A lid closes a steel box of lead-acid cells against spray and falling objects. Datum is the box's centre, level with the top of its long walls, whose outer faces are 439 mm apart. The end walls stand higher, with inner faces 431.5 mm from the centre, and a ledge lies just below the datum along each. Four M8 nuts on the ledges end at the datum, 413.5 mm along and 185 mm across from the centre. Foam on the ledges pushes the lid's ends up. Closed, the box passes between beams 454 mm apart. A socket sits 150 mm to one side of the centre, with a 44 mm tail and four M5 screws on a 64 mm square. Gas leaves through two welded collars, 120 × 60 mm outside with 2 mm walls, 260 mm either side of the centre. A cap welded to the lid over each collar keeps out spray and falling objects. 120 a year.

The lid is one S235 sheet, 2 mm thick, laser-cut and bent on four sides.

Along the long walls it turns down. The skirts lap the walls by 18 mm against spray, with 2 mm of play, and make the lid 447 mm wide, which passes the beams. At the ends a downward bend would strike the ledges, so the sheet turns up 30 mm instead. These ears stiffen the ends between bolts 370 mm apart, where the foam pushes, and clear the end walls by 1.5 mm.

The bolt holes are slots, 9 × 12 mm, which lets the lid shift by that end play.

Gas passes two openings of 112 × 52 mm. They are 2 mm smaller all round than the inside of the collars, so the welded joint lies wholly on sheet. A 45 mm hole and four of 5.5 mm take the socket.

The model, in CadQuery:

```python
"""Battery lid. Its skirts lap the long walls; its ends are bent up to stiffen them, and bolted down on the ledges."""

import cadquery as cq

SIDES = (1, -1)
CLEAR = {3: 3.2, 5: 5.5, 6: 6.6, 8: 9, 10: 11, 12: 13.5}  # clearance holes for screws
CELL_W = 140
CELL_L = 212
CELLS = 6
CELL_PLAY = 1.5
TRAY_T = 4
LINING_T = 2
PACKER_T = 8
TRAY_L, TRAY_W = CELLS * CELL_W + 2 * (CELL_PLAY + PACKER_T + LINING_T), 2 * (CELL_L + CELL_PLAY + LINING_T)  # inside
DROP_PLAY = 1.5  # at each end of the lid
BOX_LID_T, BOX_LID_BEND, BOX_LID_SKIRT, BOX_LID_EAR, BOX_LID_RELIEF = 2, 2, 20, 30, 3
BOX_LID_BOLT_X, BOX_LID_BOLT_Y = TRAY_L / 2 - 18, 185
VENT_X = 260
VENT_L = 120
VENT_W = 60
VENT_T = 2
CONNECTOR_Y = 150
CONNECTOR_TAIL = 44
SOCKET_SCREWS = 64

SOCKET_HOLES = [(a * SOCKET_SCREWS / 2, b * SOCKET_SCREWS / 2) for a in SIDES for b in SIDES]
BOX_LID_X, BOX_LID_Y = TRAY_L / 2 - DROP_PLAY - BOX_LID_BEND - BOX_LID_T, TRAY_W / 2 + TRAY_T  # where its bends begin


def box_lid_top():
    vents = (  # inside the collars
        cq.Workplane("XY")
        .rarray(2 * VENT_X, 1, 2, 1)
        .rect(VENT_L - 4 * VENT_T, VENT_W - 4 * VENT_T)
        .extrude(BOX_LID_T)
        .edges("|Z")
        .fillet(VENT_T)
    )
    return (
        cq.Workplane("XY")
        .box(2 * BOX_LID_X, 2 * BOX_LID_Y, BOX_LID_T, centered=(True, True, False))
        .cut(vents)
        .rarray(2 * BOX_LID_BOLT_X, 2 * BOX_LID_BOLT_Y, 2, 2)
        .slot2D(2 * DROP_PLAY + CLEAR[8], CLEAR[8])
        .cutThruAll()
        .pushPoints([(0, CONNECTOR_Y)])
        .circle(CONNECTOR_TAIL / 2 + 0.5)
        .cutThruAll()
        .pushPoints([(a, CONNECTOR_Y + b) for a, b in SOCKET_HOLES])
        .circle(CLEAR[5] / 2)
        .cutThruAll()
    )


t, r, x, y = BOX_LID_T, BOX_LID_BEND, TRAY_L / 2 - DROP_PLAY, BOX_LID_Y + BOX_LID_BEND
skirt = (
    cq.Workplane("YZ")
    .moveTo(y - r - t, 0)
    .lineTo(y - r, 0)
    .tangentArcPoint((y, -r), relative=False)
    .lineTo(y, t - BOX_LID_SKIRT)
    .lineTo(y + t, t - BOX_LID_SKIRT)
    .lineTo(y + t, -r)
    .tangentArcPoint((y - r, t), relative=False)
    .lineTo(y - r - t, t)
    .close()
    .extrude(BOX_LID_X - BOX_LID_RELIEF, both=True)
)
ear = (
    cq.Workplane("XZ")
    .moveTo(x - r - 2 * t, 0)
    .lineTo(x - r - t, 0)
    .tangentArcPoint((x, r + t), relative=False)
    .lineTo(x, BOX_LID_EAR)
    .lineTo(x - t, BOX_LID_EAR)
    .lineTo(x - t, r + t)
    .tangentArcPoint((x - r - t, t), relative=False)
    .lineTo(x - r - 2 * t, t)
    .close()
    .extrude(BOX_LID_Y - BOX_LID_RELIEF, both=True)
)
lid = (
    box_lid_top()
    .union(skirt)
    .union(skirt.mirror("XZ"))
    .union(ear)
    .union(ear.mirror("YZ"))
)

result = lid
```
